A ring magnet, 9 mm outside, 6 mm inside and 3 mm long, magnetised across its diameter, has to be carried on a 3.96 mm steel shaft that turns at up to 3,000 rpm, where a sensor reads its field from 6.5 mm off the axis. From the shaft's shoulder, a fixed lip of 9.6 mm bore surrounds the first 0.7 mm, and a circuit board with a 5 mm hole lies 4.4 mm back. The magnet is brittle and warms with the motor, and any runout shows as a position error; 5,000 a year are needed.

Steel between magnet and shaft would short the field across the ring and starve the sensor, so the hub is brass. It is turned with bore and magnet seat in one chucking, because runout between them becomes a reading error.

The seat is 5.8 mm across, 0.1 mm a side under the magnet's bore. That gap takes flexible glue and lets the metal grow without cracking the ring. On the shaft the gap is only 0.02 mm a side, which keeps the hub centred while it is bonded.

A flange 8 mm across and 0.8 mm thick sets the magnet's position and passes through the fixed lip with 0.8 mm to spare a side. It also puts the magnet just behind the lip. The hub is 3.8 mm long in all and ends 0.6 mm short of the board.

CAD program (build123d, mm):

```python
"""Encoder hub. Brass, so that the steel shaft doesn't short the ring's field."""

from build123d import *

LEAD_IN = 0.3
MAGNET_GAP = 0.2  # on the seat's diameter; flexible epoxy with spacer beads, cured at 60 C, lets the hub grow inside a brittle ring magnet
HUB_BORE = 4
HUB_FLANGE_D = 8
HUB_FLANGE_H = 0.8
ENCODER_RING_BORE = 6
ENCODER_RING_H = 3


def contour(*corners):
    """Corners (diameter, z) of a turned outline; a third number chamfers that corner."""
    points = []
    for k, (d, z, *edge) in enumerate(corners):
        if not any(edge):
            points.append((d, z))
            continue
        for other in (corners[k - 1], corners[(k + 1) % len(corners)]):
            way = Vector((other[0] - d) / 2, other[1] - z).normalized() * edge[0]
            points.append((d + 2 * way.X, z + way.Y))
    return points


def half_section(points):
    """The sketch that a contour encloses, to revolve about z."""
    with BuildSketch(Plane.XZ) as sketch:
        with BuildLine():
            Polyline(*[(d / 2, z) for d, z in points], close=True)
        make_face()
    return sketch.sketch


HUB_LEN = HUB_FLANGE_H + ENCODER_RING_H
HUB_OUTSIDE = contour(
    (0, HUB_LEN), (ENCODER_RING_BORE - MAGNET_GAP, HUB_LEN, LEAD_IN), (ENCODER_RING_BORE - MAGNET_GAP, HUB_FLANGE_H), (HUB_FLANGE_D, HUB_FLANGE_H), (HUB_FLANGE_D, 0))

with BuildPart() as hub:
    revolve(half_section(HUB_OUTSIDE + [(0, 0)]), Axis.Z)
    Hole(HUB_BORE / 2)

result = hub.part
```
